- Purpose: the case between a robot's wrist joint and its hand; it holds the drive that turns the hand.
- Datum: the drive's output face, z toward the wrist.
- Drive: 55 mm diameter from z = 6 to 63; pilot 39.97 from z = 4 to 6. Four M2.5 threads behind its reducer, on a 48 circle at 45 degrees; two 4.5 mm screw heads at 0 and 180 stand 1.5 proud of its front.
- Hand: ends at z = 1. Its dog, 3.2 wide, with round ends centred 5 degrees to each side of its middle, stands at 180 degrees at mid-travel. It runs between the 32 mm output flange and the pilot, z = 1 to 3.8. The controller turns back at ±150 degrees; a metal stop should act at ±155 on a fault.
- Wrist barrel: a 55.17 spigot from z = 63.5 to its shoulder at z = 73; M3 threads at z = 68, at 35, 145, 215 and 325 degrees.
- The wrist folds 90 degrees about z = 104, beside a forearm that ends 35 mm from that axis.
- Bending: 36 N m peak. 100 a year.

Since the drive is round and slides in from behind, the case is a turned tube: 61 outside, 55.2 inside, from z = 2 to 73. Folded at 90 degrees, its 30.5 radius clears the forearm by 4.5 mm.

Strength doesn't set the wall. 36 N m on a section modulus of 7,340 mm³ is 5 MPa, so 6061-T6 is plenty. The 2.9 mm is there for the four countersunk M3 screws at the wrist end, and leaves about 1 mm of straight hole under each cone.

The front wall is 4 thick, with a 40 mm pilot bore, sunk holes for the drive's screws and two for the proud heads, which also fix its angle. I turn a thin lip inside the bore and mill it away except for one lug, which meets the dog at ±155. The contact is under 6 mm², so a hit at the full 36 N m would mark it. I accept that for a fault stop.

The part in CadQuery (millimetres):

```python
"""Wrist tube."""

import math
import cadquery as cq

WRIST = 104
HAND_YAW = 150  # travel to each side
YAW_OVERRUN = 5
SLIDE_PLAY = 0.2
LEAD_IN = 0.5
SUNK_HEAD = 2.24
WALL_START = 2
PILOT_HEIGHT = 2
YAW_DOG = 5  # half the arc of the dog that meets a yaw stop

# The module that the tube carries
OD = 55
WALL = 4  # of the link that carries the case
PILOT = 40  # the case's pilot, and the bore of its gear ring
FLANGE = 32
CASE_CIRCLE = 48
CASE_SCREW = 2.5
CLEARANCE = {2.5: 2.9, 3: 3.4}
COUNTERBORE = 4.9

WRIST_D = 61
WRIST_SHOULDER = -31

front = WALL_START + WALL
stop_lip = front - PILOT_HEIGHT - 0.2
end = WRIST + WRIST_SHOULDER
bore = OD + SLIDE_PLAY


def polar(radius, angle):
    return radius * math.cos(math.radians(angle)), radius * math.sin(math.radians(angle))


def arc_slot(diameter, width, middle, half, z0, z1):
    """A round-ended slot along a circle, half degrees to each side of the angle middle."""
    inner, outer = (diameter - width) / 2, (diameter + width) / 2
    first, last = middle - half, middle + half
    reach = math.hypot(diameter / 2, width / 2)
    turn = math.degrees(math.atan2(width, diameter))
    return (
        cq.Workplane("XY", origin=(0, 0, z0))
        .moveTo(*polar(outer, first))
        .threePointArc(polar(outer, middle), polar(outer, last))
        .threePointArc(polar(reach, last + turn), polar(inner, last))
        .threePointArc(polar(inner, middle), polar(inner, first))
        .threePointArc(polar(reach, first - turn), polar(outer, first))
        .close()
        .extrude(z1 - z0)
    )


# The bore that takes a module from behind, and the pilot bore
tube = (
    cq.Workplane("XY", origin=(0, 0, WALL_START))
    .circle(WRIST_D / 2)
    .extrude(end - WALL_START)
    .faces("<Z").edges().chamfer(1)
    .faces(">Z").workplane().hole(bore, end - front)
    .faces(">Z").edges().chamfer(LEAD_IN)
    .faces("<Z").workplane().hole(PILOT)
)

# The holes of the case's screws, and room for the heads of the module's closing screws
tube = (
    tube.faces("<Z").workplane()
    .polarArray(CASE_CIRCLE / 2, 45, 360, 4)
    .cboreHole(CLEARANCE[CASE_SCREW], COUNTERBORE, CASE_SCREW + 0.1)
    .faces("<Z").workplane()
    .pushPoints([(CASE_CIRCLE / 2, 0), (-CASE_CIRCLE / 2, 0)])
    .hole(COUNTERBORE)
)

# The lug that ends the dog's way
lug_ring = (
    cq.Workplane("XY", origin=(0, 0, WALL_START))
    .circle(PILOT / 2)
    .circle((FLANGE + 1) / 2)
    .extrude(stop_lip - WALL_START)
)
dog_way = arc_slot(
    (FLANGE + PILOT) / 2, (PILOT - FLANGE) / 2 + 0.4,
    180, HAND_YAW + YAW_OVERRUN + YAW_DOG - 2,
    0, stop_lip + 0.2,
)
tube = tube.union(lug_ring).cut(dog_way)

# Countersunk screws through the wall
d, grip = 3, 2.7
seat = bore / 2
hole_r = CLEARANCE[d] / 2
tip = seat + grip - d * SUNK_HEAD / 2
top = seat + grip + 0.5
screw_hole = (
    cq.Workplane("XY", origin=(0, 0, WRIST - 36))
    .polyline([(seat - 1, 0), (top, 0), (top, top - tip), (tip + hole_r, hole_r), (seat - 1, hole_r)])
    .close()
    .revolve(360, (0, 0), (1, 0))
)
for angle in (35, 145, 215, 325):
    tube = tube.cut(screw_hole.rotate((0, 0, 0), (0, 0, 1), angle))

result = tube
```
